A small robot's controller board needs a carrier on the front of the torso. The carrier must insulate it, and the board must come off from the front without disturbing anything else.

Positions are from the board's middle. The board is 60 × 36 mm with R4 corners, and has 3.2 mm holes for M3 at 49 × 25 mm. It sits on 3 mm hexagon spacers, tapped M3 right through. Solder tails stand 1.4 mm out of its back, including a row of them from 10 to 15 mm above the middle.

Behind, the torso offers one flat plane with two tapped M2 holes on the centreline, 13.25 mm above the middle and 10.75 mm below. An aluminium channel fills that plane from 10.3 mm above the middle upwards, right behind the upper board fixings. Foam pads behind the carrier push forwards with up to 14 N per servo, two servos in all. There is room for about 15 mm between torso and board. Quantity: 500 a year.

Insulation rules out bare metal, and a flat outline at 500 a year needs no mould. I use 8 mm black cast acrylic, laser-cut to the board's own 60 × 36 mm outline with R4 corners, then drilled and counterbored. Polycarbonate would survive falls better, but it chars under the laser; acrylic's brittleness is the trade-off.

The four board screws enter from the back and stay in the plate as studs, locked by the tapped spacers, so only the nuts come off at the front. Their holes are 3.4 mm, with counterbores 6.5 mm wide and 3 mm deep. Heads left proud would hit the aluminium channel behind the upper pair and hold the plate off its seat.

Two 2.4 mm holes on the centreline take the M2 screws into the torso. These are counterbored 3 mm from the front, because the upper one lies right behind the solder tails. Only 1.6 mm is free there, about the height of a pan head. Under every head 5 mm of acrylic remains.

CAD program (build123d, mm):

```python
"""Base plate. Carries the board. Its back, z = 0, lies on the torso's flat plane; x and y run from the board's middle, y up. All screw heads are sunk."""

from build123d import *

CHANNEL_H = 1 / 2 * IN
WALL = 1.2
WEB_HOLE_PITCH = 19
AXIS_PITCH = 2 * WEB_HOLE_PITCH  # hip to ankle
SERVO_L = 40.5
SHAFT_END = 10.2
MOTOR_END = SERVO_L - SHAFT_END
M2_HOLE_D = 2.4
SPINE_HOLE_PITCH = 24
PLATE_SINK_D = 4.5
PLATE_SINK = 3
BOARD_L = 60
BOARD_W = 36
BOARD_R = 4
MOUNT_X = 49
MOUNT_Y = 25
PLATE_T = 8
PLATE_HOLE_D = 3.4
MOUNT_SINK_D = 6.5
MOUNT_SINK = 3
HOLDER_W = 45.5
TOP_TAPE_T = 2.5
ANKLE_Z = CHANNEL_H + MOTOR_END
HIP_Z = ANKLE_Z + AXIS_PITCH
TOP_Z = HIP_Z + MOTOR_END + TOP_TAPE_T + WALL
BOARD_Z = 92
HOLDER_Z = TOP_Z + 1 - HOLDER_W / 2  # height of the middle between the two M2 screws


def row(count, pitch):
    """Evenly spaced places about 0."""
    return [(i - (count - 1) / 2) * pitch for i in range(count)]


MOUNTS = [(x, y) for x in row(2, MOUNT_X) for y in row(2, MOUNT_Y)]
LOWER_SCREW_Z, UPPER_SCREW_Z = SPINE_SCREWS = [HOLDER_Z + z for z in row(2, SPINE_HOLE_PITCH)]
PLATE_HOLES = [(0, z - BOARD_Z) for z in SPINE_SCREWS]

with BuildPart() as plate:
    with BuildSketch():
        RectangleRounded(BOARD_L, BOARD_W, BOARD_R)
    extrude(amount=PLATE_T)
    with Locations(-Plane.XY), Locations(MOUNTS):
        CounterBoreHole(PLATE_HOLE_D / 2, MOUNT_SINK_D / 2, MOUNT_SINK)
    with Locations(Plane.XY.offset(PLATE_T)), Locations(PLATE_HOLES):
        CounterBoreHole(M2_HOLE_D / 2, PLATE_SINK_D / 2, PLATE_SINK)

result = plate.part
```
